A pin is wanted for the joint between a piston rod's fork and a crank. Seen from the middle of the joint, the crank's PTFE-lined bush has an 8 mm bore and reaches 4 mm each way. The fork's jaws run from 4.5 to 7.94 mm each way, with 8 mm holes. The rod pushes with up to 523 N while the crank rocks about 36°, two cycles a minute, in dry room air. The joint is taken apart by hand whenever the stroke is trimmed. Quantity: 400 a year.

Trimming means the pin must come out easily, so it is a plain turned pin with a standard 6 mm retaining clip at each end and no head.

It is 303 stainless, 7.96 mm in diameter, which runs freely in the 8 mm bores. Each jaw takes 262 N about 4.2 mm from the load's centre on that side. That is 1.1 N m, or 22 MPa in bending.

The grooves are 6 mm in diameter and 0.75 mm wide for the 0.7 mm clips. They start 8.1 mm from the middle, 0.16 mm outside the jaws, so the clips hold the pin without binding the fork. At 22 mm overall, the pin keeps about 2 mm of solid end beyond each groove. Chamfers of 0.5 mm help it into the bush.

The part in OpenSCAD (millimetres):

```openscad
// Clevis pin.

$fn = 96;

PLAY = 0.04;
PIN_D = 8;
PIN_L = 22;
PIN_CHAMFER = 0.5;
PIN_GROOVE_Y = 8.1;
PIN_GROOVE_D = 6;
PIN_GROOVE_W = 0.75;
SIDES = [-1, 1];

module chamfered_cylinder(d, h, c) {
    hull() {
        cylinder(d = d, h = h - 2 * c, center = true);
        cylinder(d = d - 2 * c, h = h, center = true);
    }
}

module groove() {
    linear_extrude(PIN_GROOVE_W)
        difference() {
            circle(r = PIN_D);
            circle(d = PIN_GROOVE_D);
        }
}

module pin() {
    difference() {
        chamfered_cylinder(PIN_D - PLAY, PIN_L, PIN_CHAMFER);
        for (s = SIDES)
            mirror([0, 0, s < 0 ? 1 : 0])
                translate([0, 0, PIN_GROOVE_Y])
                    groove();
    }
}

pin();
```
